- Caps the plastic cover over a sweeper's left side-brush motor, and holds that cover down on its posts.
- Datum: middle of the drive axle; x to the right, y forward, in mm.
- The cover's foot has corners (−156, 250), (−268, 160), (−298, 160), (−320, 324), (−242, 425) and (−156, 439), rounded by 20, 24, 18, 130, 120 and 18.
- Its flat top is that outline moved 13.6 inward; outside this the surface curves down with a radius of 10. The top is 2.5 thick.
- Three posts with M4 threads, 12 deep, end under the top at (−184, 285), (−218, 396) and (−276, 190).
- A collision pushes the cover with up to 113 N.
- Hands and cloths pass over it; nothing may stand up or collect dirt.
- 200 a year.

A 2.5 mm plastic top held at three points would be pressed hard round each screw. A metal plate over the whole flat spreads the clamping, and shares the 113 N among the posts: about 38 N each if the push runs through the middle of the three, and up to about 70 N on one if it comes straight from ahead at the cover's outer side. I use 1.5 mm aluminium 5052, laser cut and powder coated.

The outline is the foot's, moved 12.9 mm inward. It runs 0.7 mm past the flat and so covers the line where the rounding begins. The surface has fallen only 0.03 mm there, so no visible gap opens.

Nothing may stand up, so there are no screw heads. The three 4 mm holes take studs pressed in flush from above, which reach through the plastic into the posts. Their places match the posts, and the 4 mm holes are drilled after cutting for a true press fit.

A router then breaks the top edge, since hands pass over it; the break is not drawn.

The model, in FreeCAD:

```python
"""Pod lid left. The origin lies 152 above the middle of the drive axle, level with the lid's underside."""

from math import radians, sin, tan

import FreeCAD as App
import Part
from FreeCAD import Vector

POD_PLAN = [(156, 250, 20), (268, 160, 24), (298, 160, 18), (320, 324, 130), (242, 425, 120), (156, 439, 18)]
POD_TOP = 223
POD_DRAFT = 1.5
POD_FILLET = 10
POD_LID_T = 1.5
POD_POSTS = [(184, 285), (218, 396), (276, 190)]
BASE_Z = 74


def outline(points):
    """A face through corners (u, v, radius)."""
    corners = [Vector(u, v, 0) for u, v, r in points]
    arcs = []
    for i, (u, v, r) in enumerate(points):
        corner = corners[i]
        back = (corners[i - 1] - corner).normalize()
        ahead = (corners[(i + 1) % len(corners)] - corner).normalize()
        half = back.getAngle(ahead) / 2
        inward = (back + ahead).normalize()
        start = corner + back * (r / tan(half))
        middle = corner + inward * (r / sin(half) - r)
        end = corner + ahead * (r / tan(half))
        arcs.append((start, middle, end))
    edges = []
    for i, (start, middle, end) in enumerate(arcs):
        edges.append(Part.LineSegment(arcs[i - 1][2], start).toShape())
        edges.append(Part.Arc(start, middle, end).toShape())
    return Part.Face(Part.Wire(edges))


def holes(shape, points, d):
    """Holes into the XY plane, 5 to each side of it."""
    for x, y in points:
        shape = shape.cut(Part.makeCylinder(d / 2, 10, Vector(x, y, -5)))
    return shape


def pod_plan(inset):
    plan = outline(POD_PLAN)
    if inset:
        plan = plan.makeOffset2D(-inset)
    return plan


def make_pod_lid_right():
    plan = pod_plan((POD_TOP - BASE_Z) * tan(radians(POD_DRAFT)) + POD_FILLET - 1)
    lid = plan.extrude(Vector(0, 0, POD_LID_T))
    return holes(lid, POD_POSTS, 4)  # flush studs


part = make_pod_lid_right()

result = part.mirror(Vector(0, 0, 0), Vector(1, 0, 0))
Part.show(result)
```
